The tool end of a submersible cutter motor needs its cover. z runs along the spindle toward the tool.

The housing ends at z 15, is 100 mm outside and 85 inside, and has six M3 threads on a 92 mm circle. Two ball bearings, 17 × 35 × 10, lie stacked from z −9 to 11; your part must hold them both ways. Above them the spindle's 24 mm collar carries two seals, 24 × 35 × 5, from z 14 to 24, then a 1 mm washer of 35 and a rubber slinger of 33 that ends at z 27.5. Spanner flats on the collar start at z 28. Inside, the rotor ends at z −15, and the windings end at z −11.5 with an inner diameter of 65.

The tool's 200 N side load puts 410 N on the bearing pair at 6,000 rpm. Weight out here is costly. Outside is gritty water. Quantity: 60 a year.

The cap carries the bearings, so their seat must be true to the housing. I turn pilot and bearing seat in one chucking. The material is aluminium 6061-T6, anodised, because the motor hangs at the end of an arm.

The 35 mm bearing seat lies in a 48 mm boss that reaches down to z −13, inside the windings and 2 mm short of the rotor. A 30 mm shoulder stops the bearings at the top, and a groove for a circlip holds them from below.

Above the shoulder the bore is 35 mm again, for the seals. It runs up past the slinger and ends in a low lip at z 28.2, so grit does not hit the slinger from the side.

The pilot is 84.9 mm with a groove for a 2 mm O-ring. The top is a cone, with six notches that give the M3 heads a flat seat. A ring pocket from below, 52 to 77 mm across and 11 deep, takes out weight and leaves 2.4 mm behind the O-ring groove.

The part in CadQuery (millimetres):

```python
"""Motor cap."""

import cadquery as cq

CLEAR = {2: 2.4, 3: 3.4, 4: 4.5, 5: 5.5, 6: 6.6, 8: 9}
LEAD = 0.5  # lead-in chamfer
GROOVE = {1.5: (1.2, 2), 2: (1.6, 2.5), 2.5: (2, 3.2)}  # O-ring cord: depth and width of its groove, which squeezes it by 20%
MOTOR_D = 100
MOTOR_TOP = 15
CAP_EDGE, CAP_CROWN, CAP_PCD, CAP_PLAY = 17.5, 27, 92, 0.1
STATOR_D = 85
CAP_POCKET = (52, 77, 8, 19)
SPINDLE_BEARING_Z = -9

SIXTHS = range(0, 360, 60)

d, seat = STATOR_D - CAP_PLAY, SPINDLE_BEARING_Z
r, rim, bottom, top = d / 2, MOTOR_D / 2, seat - 4, CAP_CROWN + 1.2
depth, width = GROOVE[2]
root = round(d) / 2 - depth

cap = (
    cq.Workplane("XZ")
    .moveTo(17.5 + LEAD, bottom)
    .lineTo(24 - LEAD, bottom)
    .lineTo(24, bottom + LEAD)
    .lineTo(24, 6)
    .tangentArcPoint((26, 8), relative=False)
    .lineTo(r - LEAD, 8)
    .lineTo(r, 8 + LEAD)
    # O-ring groove
    .lineTo(r, 11.5 - width / 2)
    .lineTo(root, 11.5 - width / 2)
    .lineTo(root, 11.5 + width / 2)
    .lineTo(r, 11.5 + width / 2)
    .lineTo(r, MOTOR_TOP)
    .lineTo(rim - 0.3, MOTOR_TOP)
    .lineTo(rim, MOTOR_TOP + 0.3)
    .lineTo(rim, CAP_EDGE)
    .lineTo(35.5, CAP_CROWN)
    .lineTo(20, CAP_CROWN)
    .lineTo(20, top - 0.4)
    .lineTo(20 - 0.4, top)
    .lineTo(17.5 + 0.4, top)
    .lineTo(17.5, top - 0.4)
    # bore, with the bearing seat and its ring groove
    .lineTo(17.5, 14)
    .lineTo(15, 14)
    .lineTo(15, seat + 20)
    .lineTo(17.5, seat + 20)
    .lineTo(17.5, seat)
    .lineTo(18.5, seat)
    .lineTo(18.5, seat - 1.6)
    .lineTo(17.5, seat - 1.6)
    .lineTo(17.5, bottom + LEAD)
    .close()
    .revolve(360, (0, 0, 0), (0, 1, 0))
)

# pocket
inner, outer, start, end = CAP_POCKET
cap = cap.cut(
    cq.Workplane("XY", origin=(0, 0, start))
    .circle(outer / 2)
    .circle(inner / 2)
    .extrude(end - start)
)

# screw head recesses, open to the rim
recess_start = CAP_PCD / 2 - 3.3
recess = (
    cq.Workplane("XY", origin=(recess_start, 0, CAP_EDGE))
    .box(MOTOR_D - recess_start, 6.6, CAP_CROWN - CAP_EDGE, centered=(False, True, False))
    .edges("|Z")
    .fillet(3.29)
)
for a in SIXTHS:
    cap = cap.cut(recess.rotate((0, 0, 0), (0, 0, 1), a))

# screw holes
cap = cap.cut(
    cq.Workplane("XY", origin=(0, 0, MOTOR_TOP))
    .polarArray(CAP_PCD / 2, 0, 360, len(SIXTHS))
    .circle(CLEAR[3] / 2)
    .extrude(CAP_EDGE - MOTOR_TOP)
)

result = cap
```
